This shell houses a survey boat's electronics. Datum: middle of its underside.

- Mounts: M6 at ±155 athwart, ±60 fore and aft; a 336 × 244 mm board plate sits on the same screws, 7 mm above the floor.
- Rim frame: takes the top edge at 119 high, 380 × 292 mm outside, corners cut by 39.
- Each side: M16 sockets 30 aft, 40 high and 80 aft, 78 high.
- Starboard: M12 vent 60 forward, 80 high. Port: 22 mm switches 16 and 68 forward, 78 high.
- Aft, port positive: 12.7 mm jacks at -45, -15, 45, 75 (100 high) and -60 (66 high); M12 sockets at -75 (100 high), 0 and 30 (66 high). Front: one jack, middle, 76 high.
- Hinges aft, ±115, 86 high; latches front, ±120, 70 high; each two M4, 24 apart.
- 100 N payload above; IP67; sun.
- 20 a year.

A seamless shell with flat faces for some twenty fittings, at 20 a year, suits vacuum forming over a plug. I choose polycarbonate because it takes knocks without cracking, and leave 3 mm of wall. The sheet must be a UV-stabilised grade, with its protected face outward if it has only one: plain polycarbonate yellows and turns brittle in the sun.

The plan is a rectangle with cut corners. Each connector then sits on a flat wall, and the sheet does not thin into sharp corners. The walls lean 4° so that the shell leaves its plug, and the floor's edge has an 8 mm radius. Fittings are drilled square to the leaning walls, so their seals bear evenly.

The top is trimmed level at 119 mm, and its plain edge goes into the rim frame, which keeps the long walls straight.

At 1 m depth the water pushes on the floor with about 0.01 MPa × 364 × 276 mm = 1,000 N. The board plate on the same four screws helps the floor, but tightness under water is to be tested.

The part in CadQuery (millimetres):

```python
"""Box."""

import math
import cadquery as cq


def cos(angle): return math.cos(math.radians(angle))


def tan(angle): return math.tan(math.radians(angle))


def across(x, *ys): return [(side * x, y) for y in ys for side in (-1, 1)]


def corners(x, y): return across(x, -y, y)


def mirrored(half): return half + [(-x, *rest) for x, *rest in half[::-1]]


CLEAR = {3: 3.4, 4: 4.5, 5: 5.5, 6: 6.6, 8: 9}  # clearance holes by thread
MOUNTS = corners(155, 60)
BOX_WALL, BOX_R, BOX_DRAFT, BOX_H = 3, 8, 4, 119
BOX_CORE = (174, 130, 30)  # half width, half length and corner of the flat floor
AFT, STARBOARD, FRONT, PORT = 0, 90, 180, 270
HINGE_X = 115
HINGE_SCREW_H = 86
LATCH_X = 120
LATCH_SCREW_H = 70
LEAF_SCREW_X = 12
PACK_SOCKETS, DRIVE_SOCKETS = [[(wall, way * u, h) for wall, way in ((STARBOARD, 1), (PORT, -1))] for u, h in ((30, 40), (80, 78))]
COAX_SOCKETS = [(AFT, u, 100) for u in (-45, -15, 45, 75)] + [(AFT, -60, 66), (FRONT, 0, 76)]
SIGNAL_SOCKETS = [(AFT, -75, 100), (AFT, 30, 66), (AFT, 0, 66)]
TNC_THREAD = 12.7  # 1/2-28 TNC bulkhead
VENT, STOP_BUTTON, ISOLATOR = (STARBOARD, -60, 80), (PORT, 68, 78), (PORT, 16, 78)


def octagon(a, b, corner, grown=0):
    a, b, corner = a + grown, b + grown, corner + grown * (2 - math.sqrt(2))
    return mirrored([(a - corner, -b), (a, corner - b), (a, b - corner), (a - corner, b)])


def drilled(places, d, depth=40):
    """Bores along z through each place."""
    return cq.Workplane("XY").pushPoints(places).cylinder(depth, d / 2)


def on_wall(wall, along, h):
    """A place on the outside of the box, z outward."""
    reach = BOX_CORE[wall in (AFT, FRONT)] + BOX_R / cos(BOX_DRAFT) + (h - BOX_R) * tan(BOX_DRAFT)
    turn = cq.Location((0, 0, 0), (0, 0, 1), wall)
    return turn * cq.Location((along, reach, h), (1, 0, 0), -90 - BOX_DRAFT)


def box_body(wall=0):
    """A faceted core, grown by a radius on every side."""
    high = BOX_H + 36
    core = (
        cq.Workplane("XY", origin=(0, 0, BOX_R))
        .polyline(octagon(*BOX_CORE)).close()
        .workplane(offset=high - BOX_R)
        .polyline(octagon(*BOX_CORE, (high - BOX_R) * tan(BOX_DRAFT))).close()
        .loft(ruled=True)
    )
    return core.shell(BOX_R - wall).union(core)


FITTINGS = [(wall, side * x, h) for wall, x, h in ((AFT, HINGE_X, HINGE_SCREW_H), (FRONT, LATCH_X, LATCH_SCREW_H)) for side in (-1, 1)]
LEAF_SCREWS = [on_wall(wall, x + side * LEAF_SCREW_X, h) for wall, x, h in FITTINGS for side in (-1, 1)]
BOX_HOLES = {d: [on_wall(*place) for place in places] for d, places in (
    (16.2, PACK_SOCKETS + DRIVE_SOCKETS), (TNC_THREAD + 0.2, COAX_SOCKETS), (12.2, SIGNAL_SOCKETS + [VENT]), (22.3, [STOP_BUTTON, ISOLATOR]))}
BOX_HOLES.update({CLEAR[4]: LEAF_SCREWS, CLEAR[6]: MOUNTS})

above = cq.Workplane("XY", origin=(0, 0, BOX_H)).box(600, 600, 100, centered=(True, True, False))
box = box_body().cut(box_body(BOX_WALL)).cut(above)
for d, places in BOX_HOLES.items():
    box = box.cut(drilled(places, d, 10))

result = box
```
